When the head of a pipe tool jams, a 1.5 mm wire rope takes the pull in place of its flexible hose, and this part passes the rope's load of up to 800 N to the metal end piece. The rope comes with a swaged stop, 4 mm in diameter and 4 mm long, already on each end, and runs 5.9 mm from the centre of a 16 mm bore that steps down to 13.5 mm; from that step, an electrical insert closes the bore 6 mm away. Ten wires and the cooling air, which needs 57 mm², must pass through the same bore; 100 are needed a year.

The rope can't be threaded through a closed hole, because its stops are already on. The part is therefore a ring with a 1.7 mm slot that opens at its edge: it slips sideways on the rope behind the stop and then drops into the bore.

The room sets the thickness. Six millimetres less the 4 mm stop leave 2 mm, so the ring is 1.5 mm thick. Its outside is 15.7 mm, which rests on the step.

Its opening is 12.5 mm wide, closed by a straight web on the rope's side only, so about 104 mm² stay open for wires and air. On that web the stop bears on about 8 mm², which makes 100 MPa at 800 N. Stainless 304 stands that pressure; the web also bends over the smaller bore, and its strength there is to be tested. At this size laser cutting gives slot and outline in one go.

The part in build123d (millimetres):

```python
"""Coupling anchor. It lies on a shoulder in the coupling's nipple, behind the pin insert"""

from build123d import *

WIRE_ROOM = 16
ANCHOR_BORE = 12.5
ANCHOR_T = 1.5
ANCHOR_CHORD = 3.6
ROPE_D = 1.5
ROPE_R = 5.9
ON_FLOOR = (Align.CENTER, Align.CENTER, Align.MIN)
inside = ANCHOR_BORE
outside = WIRE_ROOM - 0.3

with BuildPart() as ring:
    with BuildSketch():
        Circle(inside / 2)
        split(bisect_by=Plane.XZ.offset(ANCHOR_CHORD), keep=Keep.BOTTOM)
    opening = extrude(amount=ANCHOR_T, mode=Mode.PRIVATE)
    Cylinder(outside / 2, ANCHOR_T, align=ON_FLOOR)
    add(opening, mode=Mode.SUBTRACT)
    with BuildSketch():
        with Locations((0, -ROPE_R - 3)):
            SlotCenterToCenter(6, ROPE_D + 0.2, rotation=90)
    extrude(amount=ANCHOR_T, mode=Mode.SUBTRACT)

result = ring.part
```
